- Two of these hang the left edge of a removable front panel on a compressor's electrical box; latches hold its top and right edges. 3,000 a year.
- Datum: the panel's lower left front corner; x right, y back, z up.
- Panel: 1.5 mm sheet, 456 × 838 mm, about 5.5 kg. Its left flange runs back to y 20.
- Box wall: outer face at x −34, 1.5 mm thick. Each tongue has a slot there, 4.5 mm wide round y 35 and 32 mm high. The slots' lower edges are at z 105 and 505.
- A flange of the box lies between wall and panel; its back is at y 23.5.
- Load: at worst one tongue carries the whole panel: 5.5 × 9.81 = 54 N.
- The panel is hung in by hand, with the slots out of sight.

The slots lie behind the box's flange, so a straight tab on the panel would not reach them. This tongue is cranked: a foot on the panel's back, a web, and a blade at y 33.5 that passes 10 mm behind the flange and 13.5 mm behind the panel's own edge.

- **Blade:** 3 mm S235, 30 mm wide, laser cut and bent. The 4.5 mm slot leaves 0.75 mm on each face. The blade stands on edge on the slot's lower rim and carries the panel there, with 2 mm free above. Under 54 N, 42 mm from the web: 54 × 42 / (3 × 30² / 6) = 5 MPa.
- **Reach:** 28 mm past the wall's outer face, so a small shift of the panel does not unhook it.
- **Tip:** both corners are cut off by 4 mm, which helps it find a slot that the hand cannot see.
- **Foot:** 32 mm long and flat, for welding to the thin panel.

The part in build123d (millimetres):

```python
"""Panel tongue. x and y are the brief's; z 0 is the tongue's mid-height, which lies at z 120 and 520 on the panel."""

import math
from build123d import *

X, Y, Z = Vector(1, 0, 0), Vector(0, 1, 0), Vector(0, 0, 1)
SHEET, BASE_SHEET = 1.5, 3
TONGUE_W = 30
TONGUE_Y = 33.5
TONGUE_REACH = 62
TONGUE_FOOT = (8, 40)


def across(axis, at):
    """The sketch plane square to an axis: y, z for "x"; x, z for "y"; x, y for "z"."""
    return {"x": Plane.YZ.offset(at), "y": Plane.XZ.offset(-at), "z": Plane.XY.offset(at)}[axis]


def pull(sketch, axis, start, end, mode=Mode.ADD, taper=0):
    """Extrudes a flat sketch along an axis."""
    way = {"x": X, "y": Y, "z": Z}[axis] * math.copysign(1, end - start)
    extrude(across(axis, start) * sketch, abs(end - start), dir=way, taper=taper, mode=mode)


def outline(points, r=0):
    with BuildSketch() as shape:
        with BuildLine():
            Polyline(*points, close=True)
        make_face()
        if r:
            fillet(shape.vertices(), r)
    return shape.sketch


def fold_section(path, t):
    """The section of a folded sheet: the metal lies left of the path, and each bend has an inside radius of t."""
    points = [Vector(*p) for p in path]
    ways = [(b - a).normalized() for a, b in zip(points, points[1:])]
    lefts = [Vector(-w.Y, w.X) for w in ways]
    mitres = [lefts[0], *((a + b) / (1 + a.dot(b)) for a, b in zip(lefts, lefts[1:])), lefts[-1]]
    others = [p + m * t for p, m in zip(points, mitres)]
    with BuildSketch() as shape:
        add(outline(points + others[::-1]))
        for k in range(1, len(points) - 1):
            outer, inner = (points[k], others[k]) if ways[k - 1].cross(ways[k]).Z > 0 else (others[k], points[k])
            fillet(shape.vertices().sort_by_distance(inner)[0], t)
            fillet(shape.vertices().sort_by_distance(outer)[0], 2 * t)
    return shape.sketch


def fold(path, axis, start, end, t=SHEET):
    pull(fold_section(path, t), axis, start, end)


heel, toe = TONGUE_FOOT
with BuildPart() as tongue:
    fold([(-TONGUE_REACH, TONGUE_Y), (heel, TONGUE_Y), (heel, SHEET), (toe, SHEET)], "z", -TONGUE_W / 2, TONGUE_W / 2, BASE_SHEET)
    chamfer(tongue.edges().filter_by(Axis.Y).group_by(Axis.X)[0], 4)

result = tongue.part
```
